Behind the rubber bumper at each end of a driverless vehicle, a ribbon switch needs a firm backing that also holds the rubber. The switch is 4 mm thick and 14 high, and its front should lie 8 to 10 mm off the wall. The wall is 1.5 mm sheet: measured along it from the middle, it is bowed to a radius of 1,000 mm for 335 mm each way, straight for 3, then turns a corner of 60 mm radius. Contact must be felt at least 30 degrees into each corner. The rubber's hollow is 16 mm high. The wall has 4.5 mm holes at 105 and 320 mm each way, reached from inside only, and a cable hole at 130 on one side for a 3 mm lead. 400 a year.

Everything follows the wall, so the rail is one steel flat, 16 x 5 mm, rolled to the 1,000 mm bow and bent round both corners. It fills the height of the rubber's hollow and puts the switch's front 9 mm off the wall.

It runs 378 mm each way from the middle, which takes it 38 degrees into each corner. A shorter, single-radius rail would leave the corners blind, and those are what a turning vehicle hits first.

Screws can come only from inside, so the rail has four M4 threads. Its 5 mm allow an M4 x 6 screw through the 1.5 mm wall to grip 4.5 mm and still end 0.5 short of the ribbon, which a longer one would press. A 5 mm hole at 130 mm lets the lead through.

Zinc plating protects the steel where water creeps in behind the rubber. Bar bending needs only simple formers, which suits 400 a year.

CAD program (FreeCAD, mm):

```python
"""Bumper rail, as it lies at the vehicle's rear end. The origin is the middle of the vehicle, at half the rail's height; the middle of the wall's outer face is at x = 526."""

import math
import FreeCAD as App
import Part
from FreeCAD import Vector

SHELL_L, SHELL_W, END_R, CORNER_R = 1052, 744, 1000, 60
ROLL_FLAT = 3  # straight between the two rolled radii
BUMPER_H = 20
BUMPER_WALL = 2
EDGE_S, EDGE_T, EDGE_SCREWS, EDGE_LEAD_S = 378, 5, (-320, -105, 105, 320), 130  # rail inside each bumper, which runs round both corners
SIDES = (-1, 1)
BOW = math.asin((SHELL_W / 2 - CORNER_R) / math.hypot(END_R - CORNER_R, ROLL_FLAT)) - math.atan2(ROLL_FLAT, END_R - CORNER_R)
BREAKS = [END_R * BOW, END_R * BOW + ROLL_FLAT, END_R * BOW + ROLL_FLAT + CORNER_R * (math.pi / 2 - BOW)]  # bow, straight, corner


def on_wall(s, out=0):
    """Point and bearing of the rear wall, s along it from its middle and out from its face."""
    run = abs(s)
    turn = min(run, BREAKS[0]) / END_R
    x, y = SHELL_L / 2 - END_R * (1 - math.cos(turn)), END_R * math.sin(turn)
    flat = min(max(run - BREAKS[0], 0), ROLL_FLAT)
    more = turn + min(max(run - BREAKS[1], 0), BREAKS[2] - BREAKS[1]) / CORNER_R
    x += -flat * math.sin(turn) + CORNER_R * (math.cos(more) - math.cos(turn)) - max(run - BREAKS[2], 0)
    y += flat * math.cos(turn) + CORNER_R * (math.sin(more) - math.sin(turn))
    return x + out * math.cos(more), math.copysign(y + out * math.sin(more), s), math.copysign(more, s)


def wall_cylinder(s, z, radius, height):
    """A cylinder square to the wall, with its middle on the wall's face."""
    x, y, turn = on_wall(s)
    axis = Vector(math.cos(turn), math.sin(turn), 0)
    return Part.makeCylinder(radius, height, Vector(x, y, z) - axis * (height / 2), axis)


def band(s0, s1, inner, outer, z=0):
    """A strip that follows the wall from s0 to s1."""
    def point(s, out):
        x, y, _ = on_wall(s, out)
        return Vector(x, y, z)

    stops = sorted({s0, s1, *(way * b for b in BREAKS for way in SIDES if s0 < way * b < s1)})
    edges = []
    # up the outer side, across, down the inner side and back across
    for out, across, path in ((outer, inner, stops), (inner, outer, stops[::-1])):
        for a, b in zip(path, path[1:]):
            if abs(on_wall(b)[2] - on_wall(a)[2]) < 1e-9:
                edges.append(Part.LineSegment(point(a, out), point(b, out)).toShape())
            else:
                edges.append(Part.Arc(point(a, out), point((a + b) / 2, out), point(b, out)).toShape())
        edges.append(Part.LineSegment(point(path[-1], out), point(path[-1], across)).toShape())
    return Part.Face(Part.Wire(edges))


EDGE_H, EDGE_LEAD_D = BUMPER_H - 2 * BUMPER_WALL, 5

rail = band(-EDGE_S, EDGE_S, 0, EDGE_T, -EDGE_H / 2).extrude(Vector(0, 0, EDGE_H))
for s in EDGE_SCREWS:
    rail = rail.cut(wall_cylinder(s, 0, 4 / 2, 4 * EDGE_T))
rail = rail.cut(wall_cylinder(EDGE_LEAD_S, 0, EDGE_LEAD_D / 2, 4 * EDGE_T))

result = rail
Part.show(result)
```
